The front plate of a 1U cable drawer closes it and sorts up to 24 fibre legs, 2 mm thick with plugs 12.4 mm wide already on them, which are laid in from above and must not bend below 10 mm radius. Taking x from the centreline and z from the case's underside, it bolts to the tray behind with M3 at x ±60, z 23.5, and to the tray and two door arms at x ±200, z 11.5 and 23.5; a handle's M3 screws pass at x ±15, z 10.5, and two snap-in latches need 5 mm holes at x ±200, z 34.5. The arms' bends begin at x ±211, the unit is 43.6 mm high, the handle passes on a 100 N pull, no fastener heads should show on the face beside it, and 1,000 are made a year.

Legs with plugs on can't be threaded, so each opening has to be open at the top and still keep the legs in. I cut four T-shaped slots, at x ±100 and ±164. A 21 mm neck lets plugs and legs down into a space 42 mm wide, where they spread under the shoulders. The lower corners have a 13 mm radius, and the other corners are rounded to 1 mm. These radii lie in the plate's plane and don't keep the legs to their 10 mm bend: a leg pulled tight to one side bends over the 1.5 mm edge. The legs must be laid with enough slack to sweep through the slots at 10 mm radius or more.

The plate is flat 1.5 mm 5052 aluminium, 422 mm wide, so that it ends where the arms' bends begin. It runs from z 0.5 to 43. With no bends it needs only the laser, a press for its studs and then light grey powder coat. The tray and arms behind stiffen it, and the handle's screws clamp through to the tray.

Six self-clinching M3 studs in 3 mm holes sit flush, so the face stays clear and the nuts go on from behind.

CAD program (CadQuery, mm):

```python
"""Front."""

import cadquery as cq

SIDES = (-1, 1)
T = 1.5  # sheet
M3_CLEAR = 3.4
STUD_HOLE = 3
HEIGHT = 43.6
ARM_STUDS, MID_STUDS = [(s * 200, z) for s in SIDES for z in (11.5, 23.5)], [(s * 60, 23.5) for s in SIDES]
STUDS = ARM_STUDS + MID_STUDS
FRONT_Z, NOTCH_X, NOTCH_Z = (0.5, 43), 204.5, 30
PORTS_X, PORT_W, PORT_NECK, PORT_Z, PORT_R = (-164, -100, 100, 164), 42, 21, (7, 29.5), 13
LATCH_X = 200
LATCH_Z = 34.5
LATCH_D = 5
PULL_SPAN = 30
PULL_Z = 10.5
PULL_SCREWS = [(s * PULL_SPAN / 2, PULL_Z) for s in SIDES]
ARM_T = 2.5
ARM_X = 213.5


def span(u0, u1, v0, v1):
    """A rectangle between its edges, one sheet thick."""
    return (
        cq.Workplane("XZ")
        .center((u0 + u1) / 2, (v0 + v1) / 2)
        .rect(abs(u1 - u0), abs(v1 - v0))
        .extrude(T)
    )


def holes(places, d):
    return cq.Workplane("XZ").pushPoints(places).circle(d / 2).extrude(T)


half, (low, high) = ARM_X - ARM_T, PORT_Z  # its ends stop short of the arms' bends
front = span(-half, half, FRONT_Z[0], NOTCH_Z).union(span(-NOTCH_X, NOTCH_X, *FRONT_Z))
for x in PORTS_X:
    front = front.cut(span(x - PORT_NECK / 2, x + PORT_NECK / 2, high, HEIGHT))
    front = front.cut(span(x - PORT_W / 2, x + PORT_W / 2, low, high))

# the ports' bottom corners are the only ones at the height low
front = front.edges("|Y").filter(lambda e: abs(e.Center().z - low) > 0.1).fillet(1)
front = front.edges("|Y").filter(lambda e: abs(e.Center().z - low) < 0.1).fillet(PORT_R)

front = (
    front.cut(holes(STUDS, STUD_HOLE))
    .cut(holes(PULL_SCREWS, M3_CLEAR))
    .cut(holes([(s * LATCH_X, LATCH_Z) for s in SIDES], LATCH_D))
)

result = front
```
